- Shell of a roll over which a thin carrier cloth turns, 2,200 mm wide and 0.25 mm thick.
- The cloth is pulled by chains beside it, on 24-tooth sprockets of 15.875 mm pitch fixed to the same shaft. Cloth and chains must travel equally: they go 4,921 mm a cycle.
- Datum: middle of the roll, on its axis. Two end discs, 112.8 mm in diameter, sit from 1,085 to 1,097 mm out on each side.
- A sprocket hub begins 1,108.5 mm out. Bars on the cloth pass 68 mm from the axis.
- Load: up to 1 kN, spread over the cloth.
- 240 a year.

The diameter follows from the chain. One turn moves it 24 × 15.875 = 381 mm, and a 121 mm tube moves the middle of the cloth π × 121.25 = 380.9 mm. One millimetre more would make the cloth creep by 41 mm in each cycle, so the outside is turned, not left as rolled.

The tube starts as thick-walled S355 with a 110 mm bore, which leaves a 5.5 mm wall. Under 1 kN it sags 0.2 mm between the discs. Each end is bored to 113 mm, 20 mm deep, as a seat that centres its disc and stops it at a shoulder. The disc then lies 8 mm inside the end, where its weld is out of the cloth's way. At 2,210 mm the tube is 5 mm wider than the cloth on each side and clears the hub by 3.5 mm.

The part in build123d (millimetres):

```python
"""Roll tube."""

from build123d import *

DISC_T = 12
DISC_SUNK = 8
SEAT_WALL = 4
CROWN_L = 400
ROLL_D, ROLL_BORE, ROLL_FACE = 121, 110, 2210  # one turn moves the cloth as far as the chains, 381


def both_ends(half):
    return [*half, *((r, -z) for r, z in reversed(half))]


def turned(points, plane=Plane.XZ, mode=Mode.ADD):
    """Revolves (radius, height) points about the plane's upright axis."""
    with BuildSketch(plane) as section:
        Polygon(*points, align=None)
    revolve(section.sketch, Axis(plane.origin, plane.y_dir), mode=mode)


def roller_shell(d, bore, face, crown=0):
    """A tube with a seat for a disc in each end."""
    r, end, floor = d / 2, face / 2, face / 2 - DISC_SUNK - DISC_T
    seat = [(bore / 2, floor), (r - SEAT_WALL, floor), (r - SEAT_WALL, end - 0.5), (r - SEAT_WALL + 0.5, end)]
    turned(both_ends([*seat, (r - crown - 1, end), (r - crown, end - 1), *([(r, end - CROWN_L)] if crown else [])]))


with BuildPart() as p:
    roller_shell(ROLL_D, ROLL_BORE, ROLL_FACE)

result = p.part
```
